Design the lid of a service hatch in a steel post. It also holds an arm that guides a cable inside.

- Datum: the middle of the hatch, on the post's outer face.
- Hatch: 360 mm high, 140 mm wide, in a 10 mm wall.
- The wall has four M6 threads at ±198 mm up and ±45 mm across, and two 5.5 mm holes on the centreline at ±198 mm.
- The arm is a 10 mm steel plate on edge. It meets the lid's inner face from 89 to 164 mm above the datum, and from 32 to 42 mm to one side.
- Load: the arm's inner end is pulled down, with about 50 N m at the lid.
- One person lifts lid and arm into place from outside.
- The post's face is 180 mm wide between its side plates.
- Indoors, dusty. 200 a year.

The arm has to be fast on the lid, so I choose S235 and weld it on. A flat 10 mm plate matches the arm's thickness and needs no stiffener.

At 430 x 160 mm the lid overlaps the opening by 35 mm at top and bottom and 10 mm at the sides, and stays inside the 180 mm face. Four 6.6 mm holes meet the wall's threads. The arm's load presses the upper edge on and pulls at the lower screws: 50 N m over 0.41 m is about 120 N for the pair, little for M6.

Two reamed 5 mm holes hold dowels that enter the wall's 5.5 mm holes. They carry the weight of lid and arm while the screws are started, but they don't stop the lower edge from tipping outward. One hand must press that edge on until a lower screw holds, so the lower screws go in first; one person can fit it that way.

The outline is laser cut with 10 mm corners, and the holes are drilled and reamed in a jig. Hands meet this edge, so it is broken by 0.3 mm.

CAD program (CadQuery, mm):

```python
"""Take-up cover, the hatch's lid: its inner face lies on z = 0 with the datum as origin, x runs along its height and y across."""

import cadquery as cq

CLEAR = {6: 6.6}  # ISO 273, medium

PLATE = 10
EDGE_BREAK = 0.3  # off the cut edges that a hand meets; the column's plates are too large to tumble, and are dressed by hand
HATCH_COVER = (430, 160)
HATCH_SCREWS = (396, 90)
HATCH_DOWEL = 5  # reamed

cover = (
    cq.Workplane("XY")
    .box(*HATCH_COVER, PLATE, centered=(True, True, False))
    .edges("|Z")
    .fillet(10)
    .faces("|Z")
    .edges()
    .chamfer(EDGE_BREAK)
)

cover = (
    cover.faces(">Z")
    .workplane(origin=(0, 0, PLATE))
    .rarray(*HATCH_SCREWS, 2, 2)
    .hole(CLEAR[6])
    .faces(">Z")
    .workplane(origin=(0, 0, PLATE))
    .pushPoints([(HATCH_SCREWS[0] / 2, 0), (-HATCH_SCREWS[0] / 2, 0)])
    .hole(HATCH_DOWEL)
)

result = cover
```
